We need a series heater for the bimetal strip in each pole of a motor overload relay, 300,000 a year. It should give about 3 W at 63 A, and survive 454 A for the few seconds until the relay trips.

Measure from the strip's lower end and from the middle of its width and thickness. The strip is 12 mm wide, 1.4 mm thick and 52.2 mm long; the lowest 8.7 mm are held. Insulating leaves 0.3 mm thick lie on both faces. Above 45 mm the strip is bare, and there the current passes into it. From 3.8 mm behind the centre line, both bare faces must stay free for the feelers of the trip slides.

The current arrives by a fixed copper leg. Its near face is 4.3 mm to the right of the strip's middle plane. The leg spans 6.1 to 13.6 mm in front of the centre line and 9.7 to 36 mm up.

The strip's tip bends up to 2.8 mm sideways. The heater must follow it without opening the heat path.

3 W at 63 A means about 0.75 mΩ. Brass strip 0.6 mm thick and about 10 mm wide has 6 mm², so 0.062 µΩ m × 72 mm / 6 mm² gives that value. The 72 mm is found by winding the strip twice round the bimetal.

A winding stays against both faces as the bimetal bends. Each half turn climbs 6 mm, which leaves about 1.3 mm between neighbouring turns. The bends round the edges have a 1 mm inside radius and clear the bare edges by air.

The lower end cranks out to the copper leg and lies flat on it for welding. The upper end steps down 0.3 mm, past the insulation, to a lap 9 mm wide and 5.6 mm high on the bare tip. That gives 50 mm² for brazing.

The piece is one strip of constant thickness, so it is stamped flat and then wound.

The model, in OpenSCAD:

```openscad
// Heater. Two turns of strip that bend with the bimetal: the current climbs them and returns down the bimetal.
// The brief's datum, the middle of the bimetal's lower end, lies at [-1.1, 12, 5.8]; front is -y, right is +x and up is +z.

$fn = 96;
eps = 0.01;

STACK_Y = [6, 18];
BIMETAL_X = -1.8;
BIMETAL_T = 1.4;
MICA_T = 0.3;
HEATER_T = 0.6;  // 0.74 of the pole's 1.27 milliohm, 5 W at 63 A
HEATER_W = 10.5;
LAP_W = 9;  // where it is brazed to the bimetal's bare tip, clear of turns and mica on both faces
LAP_Z = [52.2, 57.8];
COIL_Z = 15.5;
COIL_RISE = 6;
HALF_TURNS = 3;
COIL_AXIS = [BIMETAL_X + BIMETAL_T / 2, (STACK_Y[0] + STACK_Y[1]) / 2];
COIL_R = BIMETAL_T / 2 + MICA_T;
LINE_X = [3.2, 5.7];
LINE_Y = [-1.6, 5.9];
BEND_STEPS = 16;

function about(middle, half) = [middle - half, middle + half];

function heading(a, b) = atan2(b[1] - a[1], b[0] - a[0]);

function left(angle) = [-sin(angle), cos(angle)];

// One side of a bent strip: the line with its corners rounded to radius r, moved d to its left.
function side(line, r, d) =
    let (last = len(line) - 1)
    [
        line[0] + d * left(heading(line[0], line[1])),
        for (i = [1 : last - 1])
            let (
                h1 = heading(line[i - 1], line[i]),
                h2 = heading(line[i], line[i + 1]),
                turn = sign(h2 - h1),
                centre = line[i] + turn * r * (left(h1) + left(h2)) / (1 + left(h1) * left(h2))
            )
            for (j = [0 : BEND_STEPS])
                centre - (turn * r - d) * left(h1 + (h2 - h1) * j / BEND_STEPS),
        line[last] + d * left(heading(line[last - 1], line[last]))
    ];

// Extrudes a (y, z) outline along x.
module across(points, xs) {
    translate([xs[0], 0, 0])
        rotate([90, 0, 90])
            linear_extrude(xs[1] - xs[0])
                polygon(points);
}

// The section of a bent strip, from its middle line and inner radius.
module strip(line, thickness, radius) {
    r = radius + thickness / 2;
    far = side(line, r, -thickness / 2);
    polygon(concat(
        side(line, r, thickness / 2),
        [for (i = [len(far) - 1 : -1 : 0]) far[i]]
    ));
}

// Where half turn k of the heater lies on the bimetal.
module coil_place(k) {
    translate([COIL_AXIS[0], COIL_AXIS[1], COIL_Z + k * COIL_RISE])
        rotate([0, 0, 180 * k])
            children();
}

// A band that rises across the bimetal, as (y, z) from the coil's axis, with level ends that run eps into the bends.
function slant(low, high) =
    let (half = STACK_Y[1] - COIL_AXIS[1])
    [
        [-half - eps, low], [-half, low],
        [half, low + COIL_RISE], [half + eps, low + COIL_RISE],
        [half + eps, high + COIL_RISE], [half, high + COIL_RISE],
        [-half, high], [-half - eps, high]
    ];

function heater_tail() =
    let (
        coil = COIL_AXIS[0] + COIL_R + HEATER_T / 2,
        strap = LINE_X[0] - HEATER_T / 2
    )
    [[coil, STACK_Y[0]], [coil, 5.2], [strap, 2.8], [strap, LINE_Y[0]]];

// As (x, z): past the mica, the heater's end steps down onto the bimetal.
function heater_lap() =
    let (x = BIMETAL_X - HEATER_T / 2, low = LAP_Z[0], high = LAP_Z[1])
    [[x - MICA_T, low - 3], [x - MICA_T, low - 1.2], [x, low], [x, high]];

// As (y, z): the last face, from the last bend up to the lap, running eps into both.
function heater_riser() =
    let (
        front = STACK_Y[0],
        back = STACK_Y[1],
        z = COIL_Z + HALF_TURNS * COIL_RISE,
        top = heater_lap()[0][1]
    )
    [
        [back + eps, z], [back, z],
        [front, z + COIL_RISE],
        [front, top + eps], [front + LAP_W, top + eps],
        [front + LAP_W, z + HEATER_W + 2],
        [back, z + HEATER_W], [back + eps, z + HEATER_W]
    ];

module half_turn() {
    across(slant(0, HEATER_W), [COIL_R, COIL_R + HEATER_T]);
    translate([0, STACK_Y[1] - COIL_AXIS[1], COIL_RISE])
        rotate_extrude(angle = 180)
            translate([COIL_R, 0])
                square([HEATER_T, HEATER_W]);
}

module heater() {
    union() {
        translate([0, 0, COIL_Z])
            linear_extrude(HEATER_W)
                strip(heater_tail(), HEATER_T, HEATER_T);
        for (k = [0 : HALF_TURNS - 1])
            coil_place(k) half_turn();
        across(heater_riser(), about(heater_lap()[0][0], HEATER_T / 2));
        translate([0, STACK_Y[0] + LAP_W, 0])
            rotate([90, 0, 0])
                linear_extrude(LAP_W)
                    strip(heater_lap(), HEATER_T, HEATER_T);
    }
}

heater();
```
